Each driven leg of a field robot hangs from two cross rails, and this bracket joins one face of the leg to one rail. Datum: the middle line of that face, level with the rail's underside. The leg is 60 mm wide, with two M8 bolts through it, 58 and 368 mm below the datum. The rail's slot runs crosswise, 120 mm out from the face, and takes M8 screws anywhere along it. Under the head of each of these screws lies a 10 mm thick block with a 4 mm edge radius. The leg can be shifted sideways; at its extremes a tank bracket stands 152 mm inboard of the datum and a frame rail 128 mm outboard. At the ground, 1198 mm down, 300 N push sideways, and the wheel's 610 N stand 118 mm outboard. A mirror-image bracket on the opposite face takes half. Outdoor use; 50 a year.

Half of the sideways moment, (300 × 1.198 + 610 × 0.118)/2 = 216 N m, has to reach the rail through two screws, so they should stand far apart. The bracket is laser cut and bent from 3.04 mm 5052 sheet.

Its web lies on the leg. The outboard flange stands square and puts its screw 49 mm from the middle. The inboard flange is splayed to 57° and puts its screw 127 mm out. Over these 176 mm the moment becomes 1.2 kN per screw. Splaying the outboard flange as well would run it into the frame rail.

Both flanges widen upward as gussets and end in tabs under the slot. The tabs' 4 mm bend radius fits the backing blocks, so the pull goes into the gusset and not into a bending tab.

A V-shaped window lightens each gusset and leaves a 24 mm strip along the web. A short flange stiffens the lower end, 40 mm below the lower bolt.

CAD program (build123d, mm):

```python
"""Leg bracket A. Origin: the middle of its lower end, on the leg's face, 408 below the brief's datum; y points up, z away from the leg, -x inboard."""

import math
from build123d import *

THIN = 1.9
SHEET = 3.04
BEND_R = {THIN: 2, SHEET: 4}  # inside radius
CLEAR = {3: 3.4, 4: 4.5, 5: 5.5, 6: 6.6, 8: 9, 10: 11}
SIDES = (-1, 1)
FRAME_TOP = 1238
RAIL, RAIL_Y = 40, 150  # slotted rails before and behind the legs
LEG = 60
BRACKET_BOTTOM = 790
BRACKET_H = FRAME_TOP - RAIL - BRACKET_BOTTOM
BRACKET_SPLAY, BRACKET_TOE, BRACKET_KNEE = 57, 22, 290
BRACKET_WINDOW, BRACKET_EYE = (24, 80), (85, 6)  # the window's way from the bend and its tip; height and size of the splayed gusset's hole
TAB_L, TAB_W, TAB_HOLE, TAB_END = 56, 28, 15, 20
LEG_BOLT_Z = (830, 1140)


def outline(points, mode=Mode.ADD):
    """A polygon in the open sketch; a third number rounds that corner."""
    area = sum(a[0] * b[1] - b[0] * a[1] for a, b in zip(points, [*points[1:], points[0]]))
    face = Face(Wire.make_polygon([(p[0], p[1], 0) for p in (points if area > 0 else points[::-1])]))
    for x, y, *radius in points:
        if radius and radius[0]:
            face = face.fillet_2d(radius[0], [min(face.vertices(), key=lambda v: math.hypot(v.X - x, v.Y - y))])
    add(face, mode=mode)


def both_sides(half):
    """The corners of an outline that is symmetric about its y axis."""
    return [*half, *[(-p[0], *p[1:]) for p in half[::-1] if p[0]]]


def wall(plane, t, corners, holes=(), windows=()):
    """A flat of sheet on the plane, with holes (x, y, diameter) and windows."""
    with BuildSketch(plane) as flat:
        outline(corners)
        for window in windows:
            outline(window, Mode.SUBTRACT)
        for x, y, d in holes:
            with Locations((x, y)):
                Circle(d / 2, mode=Mode.SUBTRACT)
    extrude(flat.sketch, t, dir=plane.z_dir)


def bend_axis(plane, t, a, b, angle):
    start, end = (plane.from_local_coords((*p, t + BEND_R[t] if angle > 0 else -BEND_R[t])) for p in (a, b))
    return Axis(start, (end - start) * angle)


def past_bend(plane, t, a, b, angle):
    """The plane of the flange that is bent up from the edge a to b, and lies to its left: x runs along the edge from a, y up the flange."""
    axis = bend_axis(plane, t, a, b, angle)
    start, end = (plane.from_local_coords(p) for p in (a, b))
    about = Axis((0, 0, 0), axis.direction)
    return Plane(axis.position + (start - axis.position).rotate(about, abs(angle)), x_dir=end - start, z_dir=plane.z_dir.rotate(about, abs(angle)))


def bend(plane, t, a, b, angle):
    """Adds the bend at the edge a to b, and gives its flange's plane."""
    edge = Face(Wire.make_polygon([plane.from_local_coords((*p, z)) for p, z in ((a, 0), (b, 0), (b, t), (a, t))]))
    add(Solid.revolve(edge, abs(angle), bend_axis(plane, t, a, b, angle)))
    return past_bend(plane, t, a, b, angle)


def tongue(length, height, radius=4):
    """The corners of a plain flange."""
    return [(0, 0), (length, 0), (length, height, radius), (0, height, radius)]


BRACKET_WEB = LEG / 2 - SHEET - BEND_R[SHEET]


def bracket_flange(side, angle):
    """A flange of a leg bracket: its edge on the web, its reach, the edge of its tab, and the tab's hole, which lies under the rail's slot."""
    top = BRACKET_H - SHEET - BEND_R[SHEET]
    edge = [(side * BRACKET_WEB, SHEET + BEND_R[SHEET] + 2), (side * BRACKET_WEB, top - 2)][::-side]
    sin, cos = math.sin(math.radians(angle)), math.cos(math.radians(angle))
    hole = (RAIL_Y - LEG / 2 - (SHEET + BEND_R[SHEET]) * (1 - cos) + (BEND_R[SHEET] + TAB_HOLE) * cos) / sin
    reach, along = round(hole + TAB_END), lambda y: -side * (y - edge[0][1])
    tab_edge = [(along(top), reach - TAB_L), (along(top), reach)][::side]
    return edge, reach, along, tab_edge, (abs(hole - tab_edge[0][1]), TAB_HOLE)


splayed = -1

low, top = SHEET + BEND_R[SHEET], BRACKET_H - SHEET - BEND_R[SHEET]
with BuildPart() as bracket:
    lip = BRACKET_WEB - 3
    wall(Plane.XY, SHEET, both_sides([(lip, low), (BRACKET_WEB, low + 2), (BRACKET_WEB, top - 2)]), [(0, z - BRACKET_BOTTOM, CLEAR[8]) for z in LEG_BOLT_Z])
    wall(bend(Plane.XY, SHEET, (lip, low), (-lip, low), 90), SHEET, tongue(2 * lip, BRACKET_TOE - 2))
    for side in SIDES:
        angle = BRACKET_SPLAY if side == splayed else 90
        edge, reach, along, tab_edge, hole = bracket_flange(side, angle)
        gusset = [(low + 2, 0), (low + 2, BRACKET_TOE, 4), (BRACKET_KNEE, reach, 40), (top, reach), (top, reach - TAB_L), (top - 2, reach - TAB_L - 2), (top - 2, 0)]
        margin, tip = BRACKET_WINDOW
        window = [(tip, margin, 3), (top - 35, reach - 55, 12), (top - 35, margin, 12)]
        eye = [(along(BRACKET_EYE[0]), margin + 8, BRACKET_EYE[1])] * (side == splayed)
        flange = bend(Plane.XY, SHEET, *edge, angle)
        wall(flange, SHEET, [(along(y), *rest) for y, *rest in gusset], eye, [[(along(y), *rest) for y, *rest in window]])
        wall(bend(flange, SHEET, *tab_edge, -90), SHEET, tongue(TAB_L, TAB_W), [(*hole, CLEAR[8])])

result = bracket.part
```
